In a small servo this gear steps the speed down between two gears that share one neighbouring pin. It has to straddle a fixed hood. Heights in mm from the gear's lower face.
- Own pin: hardened, ø1.2, fixed. It rises from a ø2.9 boss that ends at 3.1. The upper thrust face is at 10.32.
- Hood under that boss: ø6.3, up to 1.4.
- Input: 11-tooth pinion, module 0.3, 20°, shift +0.5, centres 9.0, height −0.4 to 2.0; 6 N at stall. Reduction 4.45 : 1.
- Output: 36-tooth wheel, module 0.4, 20°, shift −0.4, centres 9.0, height 6.5–10.2; 23 N. Reduction 4 : 1.
- Between them, on the neighbouring pin, a ø8.2 pinion turns at 2.1–6.5.
- 630 rpm, greased; 100,000 a year.

The hood forces a hat shape: a wheel as the brim, a hollow crown over the hood, and the pinion on top. Acetal suits it, because it slides well on steel and the root stress is an estimated 46 MPa at most against a yield of 70. Injection moulding makes it in one piece.

The brim has 49 teeth at module 0.3, is 15.0 mm across and 1.7 mm thick, so it stays 0.4 mm below the neighbouring pinion. The crown is 8.8 mm across and clears that pinion by over 0.4 mm. Its hollow is 6.8 mm wide at the top and opens slightly downward to leave the mould. The upper pinion has 9 teeth at module 0.4.

The two tooth forces lie far apart in height and try to tip the gear. A hub therefore reaches down inside the crown almost to the boss, which gives a 7 mm bore on the 1.2 mm pin, with 0.03 mm of play.

CAD program (FreeCAD, mm):

```python
"""Second gear."""

import math
import FreeCAD as App
import Part
from FreeCAD import Vector

DRAFT = 0.6
WALL, ROOF = 1, 1.2
MESH_2 = (0.3, 11, 49, 0.5, 20, 0.03)
MESH_3 = (0.4, 9, 36, 0.4, 20, 0.03)
FIT = 0.03
END_PLAY = 0.12
PASSING = 0.4
LEAD_IN = 0.3
BLEND = 0.4
FIRST_Z, OUTPUT_Z = 23.8, 27.1
FIRST_FACE, SECOND_FACE, THIRD_FACE, OUTPUT_FACE = 1, 1.7, 3.7, 4.2
SECOND_Z = FIRST_Z + FIRST_FACE + PASSING
THIRD_Z = SECOND_Z + SECOND_FACE + PASSING
THIRD_PINION = OUTPUT_Z + OUTPUT_FACE + PASSING - THIRD_Z
GEAR_TOP = THIRD_Z + THIRD_PINION + THIRD_FACE
SECOND_H = GEAR_TOP - SECOND_Z
SHORT_PIN_D = 1.2
HOOD_TOP = 28.3
HAT_D, HAT_BORE, HAT_H, HAT_HUB = 8.8, 6.8, SECOND_H - THIRD_FACE - PASSING, HOOD_TOP + END_PLAY - SECOND_Z
SECOND_GATES = (4.7, 0.4)
DIMPLE_D = 1.5


def lean(height, angle=DRAFT):
    return height * math.tan(math.radians(angle))


def tip_radius(mesh, wheel=True):
    module, pinion, teeth, shift = mesh[:4]
    return module * (teeth / 2 + 1 - shift if wheel else pinion / 2 + 1 + shift)


def polar(radius, angle):
    return Vector(radius * math.cos(angle), radius * math.sin(angle), 0)


def gear_outline(mesh, wheel, toward):
    """Involute teeth. A pinion points a tooth at its mate, a wheel a gap."""
    module, count, shift = mesh[0], mesh[2 if wheel else 1], -mesh[3] if wheel else mesh[3]
    alpha, pitch = math.radians(mesh[4]), 2 * math.pi / count
    tip, base = tip_radius(mesh, wheel), module * count / 2 * math.cos(alpha)
    root = tip - 2.25 * module
    thickness = math.pi / 2 + 2 * shift * math.tan(alpha) - mesh[5] / module * wheel

    def half(radius):
        roll = math.acos(min(base / radius, 1))
        return thickness / count + math.tan(alpha) - alpha - math.tan(roll) + roll

    def sag(radius):
        """Depth of the round that spans the gap at this radius, tangent to both flanks."""
        gap = pitch / 2 - half(radius)
        slope = gap + math.acos(min(base / radius, 1))
        return radius * (1 - math.cos(gap) + math.sin(gap) * (1 - math.sin(slope)) / math.cos(slope))

    foot = root
    for _ in range(12):  # where the full round of the root meets the flank
        foot = root + sag(foot)
    start = max(foot, base)
    radii = [start + (tip - start) * share for share in (0, 0.1, 0.3, 0.6, 1)]
    edges = []
    for k in range(count):
        middle = math.radians(toward) + pitch * wheel / 2 + pitch * k
        flanks = []
        for side in (-1, 1):
            flank = []
            if foot < start:
                flank.append(Part.LineSegment(polar(foot, middle + side * half(foot)), polar(start, middle + side * half(start))).toShape())
            curve = Part.BSplineCurve()
            curve.interpolate([polar(r, middle + side * half(r)) for r in radii])
            flank.append(curve.toShape())
            flanks.append(flank)
        edges += flanks[0]
        edges.append(Part.Arc(*[polar(tip, middle + side * half(tip)) for side in (-1, 0, 1)]).toShape())
        edges += reversed(flanks[1])
        edges.append(Part.Arc(polar(foot, middle + half(foot)), polar(root, middle + pitch / 2), polar(foot, middle + pitch - half(foot))).toShape())
    return Part.Face(Part.Wire(edges))


def running_bore(diameter, start, end):
    """A gear's bore, with a lead-in at the end that meets its pin first."""
    radius = diameter / 2
    points = [(0, start), (radius + LEAD_IN, start), (radius, start + LEAD_IN), (radius, end), (0, end), (0, start)]
    profile = Part.Face(Part.makePolygon([Vector(x, 0, z) for x, z in points]))
    return profile.revolve(Vector(0, 0, 0), Vector(0, 0, 1), 360)


def gate_dimples(radius, depth):
    return [
        Part.makeCone(DIMPLE_D / 2, DIMPLE_D / 2 - depth / 2, depth, polar(radius, math.radians(angle)))
        for angle in (90, 210, 330)
    ]


def make_second_gear():
    ceiling = HAT_H - ROOF
    gear = gear_outline(MESH_2, True, 90).extrude(Vector(0, 0, SECOND_FACE))
    gear = gear.fuse(Part.makeCone(HAT_D / 2 + lean(HAT_H, 1), HAT_D / 2, HAT_H)).removeSplitter()
    gear = gear.makeFillet(0.5, [e for e in gear.Edges if e.CenterOfMass.z > HAT_H - 0.01])
    pinion = gear_outline(MESH_3, False, 90).extrude(Vector(0, 0, SECOND_H - HAT_H))
    gear = gear.fuse(pinion.translated(Vector(0, 0, HAT_H))).removeSplitter()
    gear = gear.cut(Part.makeCone(HAT_BORE / 2 + lean(ceiling, 1), HAT_BORE / 2, ceiling))
    # the hub reaches down almost to the pin's boss, so that the long bore keeps the gear upright
    hub = Part.makeCylinder(SHORT_PIN_D / 2 + WALL, ceiling - HAT_HUB, Vector(0, 0, HAT_HUB))
    gear = gear.fuse(hub).removeSplitter()
    rings = [e for e in gear.Edges if len(e.Vertexes) == 1 and isinstance(e.Curve, Part.Circle)]
    gear = gear.makeFillet(BLEND, [e for z in (SECOND_FACE, ceiling) for e in rings if abs(e.CenterOfMass.z - z) < 0.01])
    gear = gear.cut(running_bore(SHORT_PIN_D + FIT, HAT_HUB, SECOND_H))
    for dimple in gate_dimples(*SECOND_GATES):
        gear = gear.cut(dimple)
    return gear


result = make_second_gear()
Part.show(result)
```
